- Floor of a spraying drone's centre frame. Datum: centre; x aft, y right; mm.
- Four hinge blocks, 36 wide, on the diagonals: M3 at 135 and 151 out, 15 either side. Folded arms touch the blocks' undersides from 157 outward; keep clear.
- On both axes: M3 posts at 62, M3 board pillars at 28.
- Leg collars: M4 at x ±63 and ±93, y ±78.9.
- Hose tee: M3 at (89, -21), (89, -39).
- Snap-in fittings for a 2 mm panel: 14 mm holes at (-79, 22), (-79, 40); 12 at (11, 82); 4.8 at 77 on each diagonal.
- Aerial and lamp lead: 6 mm holes at (40, -78), (-12, -78).
- Each block pulls outward with 520 N.
- Water must drain clear of a battery below, within x -44 to 32.
- 200 a year.

The snap-in fittings settle the thickness at 2 mm. In 7075 that is ample: across a stub, less two screw holes, 520 N over 64 mm² is 8 MPa.

Everything else is outline and holes, so the plate is laser-cut in one pass, deburred and anodised against the spray. No tooling is needed for 200 a year.

A 200 mm square covers the electronics and the leg collars. Four diagonal stubs, 39 mm wide, carry the hinge blocks and leave 2.8 mm of metal beside the outer screw holes. The stubs end at 156 mm, just over 1 mm short of the folded arms.

Two 4 mm drains lie at x = 90 and x = -90, well outside the battery, so what they pass drips clear of it. Two other holes that no screw closes lie right over it: the 6 mm one for the lamp's lead at x = -12, and the 12 mm one at x = 11, whose grommet leaves a gap round the pump's leads. Left open, both would drip on the battery, so at assembly, once the leads are through, both are sealed round them from above with silicone. It is a neutral-curing one, since the acid kind attacks copper and aluminium. Corners are rounded to 5 mm.

CAD program (FreeCAD, mm):

```python
"""Lower plate."""

import math
import FreeCAD as App
import Part
from FreeCAD import Vector

CLEAR = {3: 3.4, 4: 4.5, 5: 5.5}
PLATE_T = 2
FRAME_Z = 476  # height of the plate's underside above the ground, for the leg collars; the plate is drawn from z = 0
FRAME_HALF = 100
STUB_W = 39
PLATE_R = 5
DIAGONALS = (45, 135, 225, 315)  # rear right, front right, front left, rear left
POST_AT = 62
BAY_DRAINS, BAY_DRAIN_D = ((90, 36), (-90, -36)), 4  # they drip clear of the battery
HINGE_R = 171
FORK_SCREW_Y = 15
LOWER_SCREWS_X = (-36, -20)
LOWER_STUB_END = -15
LEG_X = 78
LEG_SPLAY = 16.5
TRACK = 430
FOAM_D = 33
SKID_Z = FOAM_D / 2
COLLAR_SCREW_X = 15
LEGS = ((1, 1), (-1, 1), (-1, -1), (1, -1))
MANIFOLD_AT = (89, -30)
MANIFOLD_SCREW_Y = 9
BOARD_SCREW_AT = 28
RECEIVER_AT = (26, -78)
WHIP_X = 14
WHIP_D = 4
LAMP_AT = (-12, -78)  # over the battery: sealed round the lead with silicone at assembly
PUMP_HOLE = ((11, 82), 12)  # over the battery too: its grommet is sealed round the leads likewise
SUPPLY_HOLES = ((-79, 40), (-79, 22))
SUPPLY_HOLE = 14
HOLDER_AT = 77
HOLDER_HOLE = 4.8


def sin(angle):
    return math.sin(math.radians(angle))


def cos(angle):
    return math.cos(math.radians(angle))


def tan(angle):
    return math.tan(math.radians(angle))


def polar(radius, angle):
    return radius * cos(angle), radius * sin(angle)


def on_diagonal(angle, along, across):
    return along * cos(angle) - across * sin(angle), along * sin(angle) + across * cos(angle)


def leg_y(z):
    return TRACK / 2 - (z - SKID_Z) * tan(LEG_SPLAY)


def fork_screws(xs):
    return [(x, side * FORK_SCREW_Y) for x in xs for side in (1, -1)]


def stub_screws(xs):
    return [on_diagonal(angle, HINGE_R + x, y) for angle in DIAGONALS for x, y in fork_screws(xs)]


def collar_screws(z):
    return [(sx * LEG_X + side * COLLAR_SCREW_X, sy * leg_y(z)) for sx, sy in LEGS for side in (1, -1)]


POSTS = [polar(POST_AT, 90 * k) for k in range(4)]
BOARD_SCREWS = [polar(BOARD_SCREW_AT, 90 * k) for k in range(4)]
MANIFOLD_SCREWS = [(MANIFOLD_AT[0], MANIFOLD_AT[1] + side * MANIFOLD_SCREW_Y) for side in (1, -1)]
HOLDERS = [polar(HOLDER_AT, angle) for angle in DIAGONALS]


def holes(d, places):
    return [Part.makeCylinder(d / 2, PLATE_T + 2, Vector(x, y, -1)) for x, y in places]


def centred_box(length, width):
    return Part.makeBox(length, width, PLATE_T, Vector(-length / 2, -width / 2, 0))


def frame_plate(stub_end):
    square = centred_box(2 * FRAME_HALF, 2 * FRAME_HALF)
    stubs = [
        centred_box(2 * (HINGE_R + stub_end), STUB_W).rotated(Vector(0, 0, 0), Vector(0, 0, 1), angle)
        for angle in DIAGONALS[:2]
    ]
    outline = square.multiFuse(stubs).removeSplitter()
    corners = [e for e in outline.Edges if e.BoundBox.ZLength > PLATE_T / 2]
    return outline.makeFillet(PLATE_R, corners)


plate = frame_plate(LOWER_STUB_END)
cutters = holes(CLEAR[3], stub_screws(LOWER_SCREWS_X) + POSTS + BOARD_SCREWS + MANIFOLD_SCREWS)
cutters += holes(CLEAR[4], collar_screws(FRAME_Z))
cutters += holes(WHIP_D + 2, [(RECEIVER_AT[0] + WHIP_X, RECEIVER_AT[1]), LAMP_AT])
cutters += holes(SUPPLY_HOLE, SUPPLY_HOLES)
cutters += holes(PUMP_HOLE[1], [PUMP_HOLE[0]])
cutters += holes(HOLDER_HOLE, HOLDERS)
cutters += holes(BAY_DRAIN_D, BAY_DRAINS)

result = plate.cut(cutters)
Part.show(result)
```
